The dash of a self-driving cart has a 470 x 146 mm opening over its computer, and a removable piece must close it and carry the controls. From the opening's centre, x to the cart's left and y toward the driver, M6 nuts sit in the dash at x ±245, y ±45 mm; an emergency button at (100, 40) and a key switch at (190, 40) have 22 mm necks, and a display's foot has M6 fixings at (4, 53) and (-204, 27), with its cable leaving at (-100, 40). The button will be struck with a flat hand, rain can blow in, and 60 a year are needed.

Technicians must be able to lift the controls off the computer in one piece, so this is a flat lid on four screws.

It is 2 mm aluminium 5052, laser-cut and powder coated. Aluminium doesn't rust if the coating is scratched round the key. The lid measures 506 x 170 mm, so it laps the opening by 18 mm at the ends, where the screws are, and by 12 mm along the sides. Corners of 14 mm radius leave no sharp points.

The screw holes are 7 mm for M6, which takes up scatter in the formed dash. Button and key switch get 22.5 mm holes, the display's fixings 6.6 mm. A 20 mm hole lets the display's cable pass straight down under its foot, out of the rain. How far the lid gives under a hard blow on the button is to be tested.

The part in CadQuery (millimetres):

```python
"""Instrument panel."""

import cadquery as cq

SIDES = (1, -1)
DASH_Y = 152
DASH_Z = (617, 788)
INSTRUMENTS, LID_W, LID_LAP, LID_T = (-120, 470), 146, (18, 12), 2  # the dash's opening: middle and length


def lugs(unit):
    """The two diagonal fixing holes of a boxed unit."""
    return [(s * (unit[0] / 2 + 9), s * (unit[1] / 2 - 12)) for s in SIDES]


DISPLAY = (190, 50, 10, 0, 0)
DASH_LID_SCREWS = [(INSTRUMENTS[0] + s * (INSTRUMENTS[1] / 2 + 10), DASH_Y + t * 45) for s in SIDES for t in SIDES]
STOP_BUTTON, KEY_SWITCH, SCREEN_FOOT = ((x, DASH_Y + 40) for x in (-20, 70, -220))


def make_instrument_panel():
    """Drawn in its place on the cart, whose origin lies on the road under the front axle: the opening's centre is at (-120, 152, 788), on the lid's underside."""
    return (
        cq.Workplane("XY", origin=(INSTRUMENTS[0], DASH_Y, DASH_Z[1]))
        .box(INSTRUMENTS[1] + 2 * LID_LAP[0], LID_W + 2 * LID_LAP[1], LID_T, centered=(True, True, False))
        .edges("|Z")
        .fillet(14)
        .faces(">Z")
        .workplane(origin=(0, 0, 0))
        .pushPoints(DASH_LID_SCREWS)
        .hole(7)
        .pushPoints([STOP_BUTTON, KEY_SWITCH])
        .hole(22.5)
        .pushPoints([(SCREEN_FOOT[0] + x, SCREEN_FOOT[1] + y) for x, y in lugs(DISPLAY)])
        .hole(6.6)
        .pushPoints([SCREEN_FOOT])
        .hole(20)
    )


result = make_instrument_panel()
```
